The swing arms of a four-wheeled patrol robot turn on rubber-metal bushes, 22 mm outside and 30 mm long, which are pressed into the uprights of a welded steel frame. Each upright is a 40 × 30 × 2 mm tube. The bush crosses its 30 mm depth, on the middle of the 40 mm face and 62 mm above the tube's foot. Design the seat that holds the bush in the tube; the hole in the tube can follow your part. With their bolts tight, the arm's plates swing 0.8 mm clear of the tube on both sides. A kerb strike on one wheel loads one bush with up to 2.6 kN across its axis. The place is open to road spray, and 400 are needed a year.

Pressed straight into the tube, the bush would rest on two 2 mm edges, 4 mm of its 30 mm length. A sleeve welded into both walls supports 29 mm, all but the lead-ins at its ends. I turn it from thick-walled S235 tube, which welds readily to the frame.

The bore is 22 mm, a press fit for the bush, and is masked when the frame is powder coated. Welding draws its ends in, so it is reamed to 22 H7 after welding. Sharp ends would shave the bush as it is pressed in, so each has a 0.5 mm chamfer, which opens the bore to 23 mm at its mouth. The outside is 27.9 mm, so the sleeve slips into a 28 mm hole and leaves 6 mm of tube face on either side. That makes the wall about 3 mm, enough to weld without burning through. At 2.6 kN the two tube walls see 2,600 / (2 × 2 × 27.9) = 23 MPa.

The sleeve is exactly 30 mm long and ends flush, because the arm's plates pass only 0.8 mm away. A 0.5 mm chamfer on each outer edge gives the weld a bed, but a bead on a 2 mm wall can still stand nearly 1 mm proud and touch the plates. Both welds are therefore ground flush before the frame is coated.

The part in CadQuery (millimetres):

```python
"""Post sleeve. z runs along the bush's axis, from one face of the tube to the other."""

import cadquery as cq

BUSH_D = 22
POST_SLEEVE = 28
TUBE = (40, 30, 2)


def turned(profile):
    """A body of revolution about z from (diameter, z) corners."""
    return (
        cq.Workplane("XZ")
        .polyline([(d / 2, z) for d, z in profile])
        .close()
        .revolve(360, (0, 0), (0, 1))
    )


def sleeve(outside, bore, length, edge=0.5):
    """The profile of a plain sleeve with its edges broken outside and in the bore, where they lead the bush in."""
    return [
        (bore + 2 * edge, 0),
        (outside - 2 * edge, 0),
        (outside, edge),
        (outside, length - edge),
        (outside - 2 * edge, length),
        (bore + 2 * edge, length),
        (bore, length - edge),
        (bore, edge),
    ]


result = turned(sleeve(POST_SLEEVE - 0.1, BUSH_D, TUBE[1]))
```
